- Holds a pivot pin at one end of a crank plate in a robot's levelling linkage.
- Datum: the seat of the pin's flange, z = 0.
- The pin has a 41.96 mm shank and an 88 mm flange with four M8 screws on a 66 mm circle.
- The crank plate lies from z = 10 to 35. Its end is cut to the boss and embraces it over about 105°.
- The link's hub starts at z = 42 and turns.
- Load: up to 6 kN across the pin at z = 69, reversing as the arm moves.
- Outdoor weather is excluded, abrasive dust is not.
- Yearly need: 120.

The plate grips only part of the round, so the weld decides the diameter. At 100 mm, the seam is about 92 mm long on each face. The load acts 46.5 mm from the plate's middle, which makes 279 N m. Two seams 25 mm apart answer with 11 kN each, plus 3 kN of direct load. A 5 mm throat would hold that to about 30 MPa, but it needs 7 mm legs, and toward the link the boss offers only 4 mm below its chamfer. A 4 mm fillet alone has a throat of 2.8 mm and takes about 54 MPa, too much for a reversing load. So the crank plate's designer is asked to bevel the plate's edge on the link's side, 8 mm deep at 45° and all along the boss; the bevel is filled and topped with a 4 mm fillet. With a throat of about 8 mm, that seam carries about 19 MPa. On the other seam the direct load subtracts, which leaves 8 kN, or 18 MPa on a 5 mm throat.

It is turned from S355, which welds well. The length of 40 mm leaves 2 mm before the turning hub. It also stands 10 and 5 mm proud of the plate, so there is room for a 7 mm leg on the flange's side, but for only 4 mm on the link's.

The 42 mm bore fits the shank closely, with 0.04 mm of play. The seams pull the ring from one side, so the bore and the flange's seat are finished after welding. Four M8 threads, 18 mm deep, take the flange's screws, with 8 mm of steel toward the bore and 13 mm toward the outside.

CAD program (FreeCAD, mm):

```python
"""Rear boss. A boss that holds a pivot pin; the pin's flange lies on z = 0."""

import math
import FreeCAD as App
import Part
from FreeCAD import Vector

SEAL = (42, 55, 7)
PIN_CIRCLE = 66
SHORT_BOSS = 40
REAR_BOSS_D = 100
PITCH = {3: 0.5, 4: 0.7, 5: 0.8, 6: 1, 8: 1.25, 10: 1.5, 12: 1.75, 16: 2, 20: 2.5}
CORE = {3: 2.5, 4: 3.3, 5: 4.2, 6: 5, 8: 6.8, 10: 8.5, 12: 10.2, 16: 14, 20: 17.5}
CENTRE = [(0, 0)]


def polar(r, angle):
    return r * math.cos(math.radians(angle)), r * math.sin(math.radians(angle))


def ring(d, count, start=0):
    return [polar(d / 2, start + 360 * k / count) for k in range(count)]


def holes(part, d, z0, z1, at=CENTRE):
    return part.cut([Part.makeCylinder(d / 2, abs(z1 - z0), Vector(x, y, min(z0, z1))) for x, y in at])


def tapped(part, m, mouth, end, at=CENTRE):
    """Blind threads from mouth to end, drilled three pitches deeper."""
    part = holes(part, m, mouth, end, at)
    return holes(part, CORE[m], end, end + math.copysign(3 * PITCH[m], end - mouth), at)


PIN_SCREWS = ring(PIN_CIRCLE, 4, 65)
d = REAR_BOSS_D
length = SHORT_BOSS

boss = holes(Part.makeCylinder(d / 2, length), SEAL[0], 0, length)
boss = boss.makeChamfer(1, [e for e in boss.Edges if isinstance(e.Curve, Part.Circle)])
boss = tapped(boss, 8, 0, 18, PIN_SCREWS)

result = boss
Part.show(result)
```
